- Litter scoop that, stored in the box's roof, is also the carrying handle. 60,000 a year.
- Datum: middle of the finger well's floor; y rear, z up, mm.
- Well: 136 wide, 132 long at its top (z 55); walls lean 9°.
- Rear wall: an opening 79 wide at the floor and 92 at z 43, under a lintel whose lower edge ends at y 68. Floor sill ends at y 62.5. Free space behind to y 190.
- Front: a notch 28 wide, floor at z 32, opens at y −87.6 into the lid's recess, which is empty only while the lid is open. Beside it, pockets reach x ±20.5, y −87.6 to −69, under ledges at z 37; the front wall's lower edge is also at z 37.
- It is lowered in about 100 forward of home, then slid back.
- Lift: 150 N on the grip; it must not slide out while loaded.
- Finger space: 25 deep, 85 long.
- Grains to 4 must fall through; wet litter, washing.

A lift of 150 N must go into solid edges, not snaps. Wings at the grip's tip, 3.5 mm thick, reach under the front ledges, and the blade's rims lie 0.3 mm under the lintel. As the wings rise, 1.5 mm teeth on them move up behind the front wall and lock the slide. Unloaded, a sprung tongue in the blade holds with a 1.5 mm detent behind the sill.

The grip is 27 mm wide and arched underneath, 32 to 40 mm over the floor for about 100 mm. Three slots core it from below, so no lump sinks, and leave four rounded rails for the fingers. In mid-span it is 17 mm deep and sees about 9 MPa. The rear end is estimated at 16 MPa and needs a test.

Polypropylene suits wet litter and the springy tongue. The piece is injection moulded with a straight pull tilted 9.6 degrees, which frees the leaning heel. Seven sieve slots, about 5 mm wide, pass the grains.

The model, in FreeCAD:

```python
"""Scoop."""

import FreeCAD as App
import Part
from FreeCAD import Vector
from math import radians, sin, sqrt, tan

WALL = 2
HALF_L = 233
ROOF = 375
WELL_L = 132
WELL_DRAFT = 9
WELL_Z = 320
LEDGE_Z = 352
WELL_H, LEDGE_H = ROOF - WELL_Z, LEDGE_Z - WELL_Z
LINTEL_H = 12
SILL_Y = 62.5
SLOT_W = 5
SLOT_PITCH = 10
SIEVE_SLOTS = 7
LID_REAR = -88
GRIP_HALF, GRIP_WALL, GRIP_R, GRIP_EDGE, GRIP_TIP = 14, 3, 9, 2, LID_REAR + 0.5
GRIP_TOPS = [(GRIP_TIP, WELL_H - 6), (25, WELL_H - 2), (48, WELL_H), (68, WELL_H)]
ARCH_START, ARCH_RISE, BRACKET_Y, BRACKET_R = -64, 10, 44, 15
GRIP_SLOT_W, GRIP_SLOT_PITCH, GRIP_SLOT_YS, RAIL_EDGE = 4.8, 7.5, (-60, 28), 0.8
HEEL_Y, HEEL_T, BLADE_HALF = WELL_L / 2, 2.4, 39
SCOOP_TILT = WELL_DRAFT + 0.6  # the scoop leaves its mould along the leaning heel
BLADE_TIP, BLADE_RIM, BLADE_WALL, SIEVE_Y, SIEVE_L = 158, 90, 2.5, 116, 42
WING_HALF, WING_L, WING_T, TOOTH_H, SCOOP_PLAY = 20, 18, 3.5, 1.5, 0.3
TONGUE_W, TONGUE_ROOT, DETENT_H = 22, 88, 1.5
HANG_Y, HANG = -75, (12, 9)


def slope(degrees):
    return tan(radians(degrees))


def outline(corners, radii):
    """A closed wire along these corners, each rounded by its own radius."""
    bends = []
    for k, (corner, radius) in enumerate(zip(corners, radii)):
        back = (corners[k - 1] - corner).normalize()
        ahead = (corners[(k + 1) % len(corners)] - corner).normalize()
        half = back.getAngle(ahead) / 2
        reach = radius / tan(half)
        middle = (back + ahead).normalize() * (radius / sin(half) - radius)
        bends.append((corner + back * reach, corner + middle, corner + ahead * reach))
    edges = []
    for k, (start, middle, end) in enumerate(bends):
        edges.append(Part.LineSegment(bends[k - 1][2], start).toShape())
        if radii[k]:
            edges.append(Part.Arc(start, middle, end).toShape())
    return Part.Wire(edges)


def drafted(width, length, radius, narrow, wide, degrees, at=(0, 0)):
    """A block with round corners that has these sizes at height narrow and grows toward height wide."""
    def section(grow, z):
        x, y = width / 2 + grow, length / 2 + grow
        corners = [Vector(at[0] + i * x, at[1] + j * y, z) for i, j in ((-1, -1), (1, -1), (1, 1), (-1, 1))]
        return outline(corners, [radius + grow if radius else 0] * 4)
    end = section(abs(wide - narrow) * slope(degrees), wide)
    return Part.makeLoft([section(0, narrow), end], True, True)


def prism(corners, start, end):
    """A list of corners, drawn on the YZ plane and extruded from start to end."""
    points = [Vector(start, y, z) for y, z in corners]
    return Part.Face(Part.makePolygon(points + points[:1])).extrude(Vector(end - start, 0, 0))


def flank(half, wide, narrow, degrees, radius):
    """A bar along the box, with this half width at height wide, that leans in to two round edges at height narrow."""
    inner = half - abs(wide - narrow) * slope(degrees)
    corners = [(-half, wide), (half, wide), (inner, narrow), (-inner, narrow)]
    section = outline([Vector(x, -HALF_L, z) for x, z in corners], [0, 0, radius, radius])
    return Part.Face(section).extrude(Vector(0, 2 * HALF_L, 0))


def heel(z):
    """The back of the scoop's heel at this height over the well's floor."""
    return HEEL_Y + HEEL_T - (WELL_H - z) * slope(WELL_DRAFT)


def grip(depth):
    """The rounded grip, which rises toward the blade."""
    sections = []
    for y, top in GRIP_TOPS:
        half, high = GRIP_HALF + 0.4 - depth, top - depth
        inner = half - (high + 1) * slope(90 - 88.7)
        corners = [Vector(-half, y, -1), Vector(half, y, -1), Vector(inner, y, high), Vector(-inner, y, high)]
        sections.append(outline(corners, [0, 0, GRIP_R - depth, GRIP_R - depth]))
    return Part.makeLoft(sections, True, True).removeSplitter()


def tilted(block, y, z=0):
    """A block that leans along the pull of the scoop's mould."""
    return block.rotated(Vector(0, 0, 0), Vector(1, 0, 0), -SCOOP_TILT).translated(Vector(0, y, z))


def under_grip():
    """The arched finger room under the grip, as far back as the bracket that stands on the well's floor."""
    start, crown = Vector(-120, ARCH_START, LEDGE_H), Vector(-120, BRACKET_Y, LEDGE_H + ARCH_RISE)
    span = BRACKET_Y - ARCH_START
    radius = (span ** 2 + ARCH_RISE ** 2) / (2 * ARCH_RISE)
    middle = start + Vector(0, span / 2, radius - sqrt(radius ** 2 - (span / 2) ** 2))
    sides = Part.makePolygon([
        crown,
        Vector(-120, BRACKET_Y + 100 * slope(WELL_DRAFT), crown.z - 100),
        Vector(-120, -250, crown.z - 100),
        Vector(-120, -250, LEDGE_H),
        start,
    ])
    arch = Part.Arc(start, middle, crown).toShape()
    room = Part.Face(Part.Wire(sides.Edges + [arch])).extrude(Vector(240, 0, 0))
    return room.makeFillet(BRACKET_R, [edge for edge in room.Edges if edge.CenterOfMass.z > crown.z - 0.01])


def blade_side(half):
    """The blade as seen from the side: its rims lie under the lintel, and run down to a thin lip."""
    rims, toe = WELL_H - LINTEL_H - SCOOP_PLAY, HEEL_Y - WELL_H * slope(SCOOP_TILT + 0.6)
    return prism([(toe, 0), (BLADE_TIP, 0), (BLADE_TIP, 0.8), (BLADE_TIP - 6, BLADE_WALL + 0.5), (BLADE_RIM, rims),
                  (heel(rims), rims), (heel(WELL_H), WELL_H), (HEEL_Y, WELL_H)], -half, half)


def pan(depth):
    """The blade's trough, this deep under its outer skin."""
    top = WELL_H + 3
    return flank(BLADE_HALF + top * slope(WELL_DRAFT) - depth, top, depth, WELL_DRAFT, 6 - depth)


def behind(y, z, degrees):
    """All that lies behind a plane through this place that leans back by this angle."""
    low, high = -5, WELL_H + 5
    return prism([(y + (h - z) * slope(degrees), h) for h in (low, high)] + [(HALF_L, high), (HALF_L, low)], -120, 120)


def scoop_openings():
    """The hole to hang it by; sieve slots, and a slit round the detent's tongue"""
    def through(width, length, radius, y, x=0):
        return tilted(drafted(width, length, radius, -8, 10, 1, (x, 0)), y)
    slots = [through(SLOT_W, SIEVE_L, 2.3, SIEVE_Y, (k - SIEVE_SLOTS // 2) * SLOT_PITCH) for k in range(SIEVE_SLOTS)]
    start = heel(0) + 0.6
    slit = [through(1.6, TONGUE_ROOT - start, 0.7, (TONGUE_ROOT + start) / 2, side * (TONGUE_W / 2 + 1)) for side in (-1, 1)]
    return [*slots, *slit, through(TONGUE_W + 2, 1.5, 0, start + 0.8), tilted(drafted(*HANG, 4, -10, 5, 3), HANG_Y, WELL_H - 6)]


def grip_pocket(width, front, rear, x=0):
    """A pocket from below, between these places at the height of the notch's floor."""
    block = drafted(width, rear - front, 2, WELL_H - LEDGE_H + 5, -LEDGE_H - 10, 0.6, (x, 0))
    return grip(GRIP_WALL).common(tilted(block, (front + rear) / 2, LEDGE_H))


def wings():
    """Under load the wings rise to their ledges, and their teeth stand behind the wall of the lid's recess"""
    def block(width, front, rear, height, x):
        side = [(front, 0), (rear, 0), (rear + height * slope(WELL_DRAFT), height), (front + height * slope(SCOOP_TILT + 1), height)]
        bar = prism(side, -WING_HALF - 1, WING_HALF + 1)
        return bar.common(drafted(width, 300, 0, height, 0, 1, (x, 0)))
    rear, tooth = GRIP_TIP + WING_L - 1, WING_HALF - GRIP_HALF - WALL - 0.5
    both = block(2 * WING_HALF, GRIP_TIP + 0.3, rear, WING_T, 0)
    for side in (-1, 1):
        x = side * (WING_HALF - tooth / 2 - 0.05)
        both = both.fuse(block(tooth, GRIP_TIP + WALL - 0.2, rear, WING_T + TOOTH_H, x))
    return both.removeSplitter().translated(Vector(0, 0, LEDGE_H))


def meets(edge, *shapes):
    """Whether the middle of the edge lies on all these shapes."""
    middle = Part.Vertex(edge.valueAt((edge.FirstParameter + edge.LastParameter) / 2))
    return all(shape.distToShape(middle)[0] < 0.01 for shape in shapes)


def make_scoop():
    room, (front, rear), inside = under_grip(), GRIP_SLOT_YS, 2 * GRIP_SLOT_PITCH + GRIP_SLOT_W
    scoop = grip(0).common(behind(GRIP_TIP + 0.1, LEDGE_H, SCOOP_TILT + 0.6)).cut(room)
    rims = [edge for edge in scoop.Edges if abs(edge.CenterOfMass.x) > GRIP_HALF / 2 and meets(edge, room)]
    scoop = scoop.makeFillet(GRIP_EDGE, rims)

    # Three slots leave four round rails for the fingers
    slots = Part.makeCompound([grip_pocket(GRIP_SLOT_W, front, rear, x) for x in (0, -GRIP_SLOT_PITCH, GRIP_SLOT_PITCH)])
    scoop = scoop.cut(slots)
    scoop = scoop.makeFillet(RAIL_EDGE, [edge for edge in scoop.Edges if meets(edge, room, slots)])

    scoop = scoop.cut(behind(heel(0) - 1, 0, WELL_DRAFT))
    scoop = scoop.cut(Part.makeBox(240, 2 * HALF_L, 10, Vector(-120, -HALF_L, -10)))

    trough = pan(BLADE_WALL).common(behind(heel(0), 0, WELL_DRAFT))
    blade = pan(0).common(blade_side(60)).cut(trough)
    scoop = scoop.fuse(wings()).fuse(blade).removeSplitter()

    pockets = [grip_pocket(inside, GRIP_TIP + 3.5, front - 3.5), grip_pocket(inside, rear + 3.5, heel(LEDGE_H) - 3.2)]
    for opening in [*pockets, *scoop_openings()]:
        scoop = scoop.cut(opening)

    # The detent snaps down behind the sill
    bump = [(SILL_Y - 0.3, 0.5), (SILL_Y + 0.2 + DETENT_H, -DETENT_H), (SILL_Y + 3, -DETENT_H), (SILL_Y + 9, 0.5)]
    return scoop.fuse(prism(bump, 1 - TONGUE_W / 2, TONGUE_W / 2 - 1))


result = make_scoop()
Part.show(result)
```
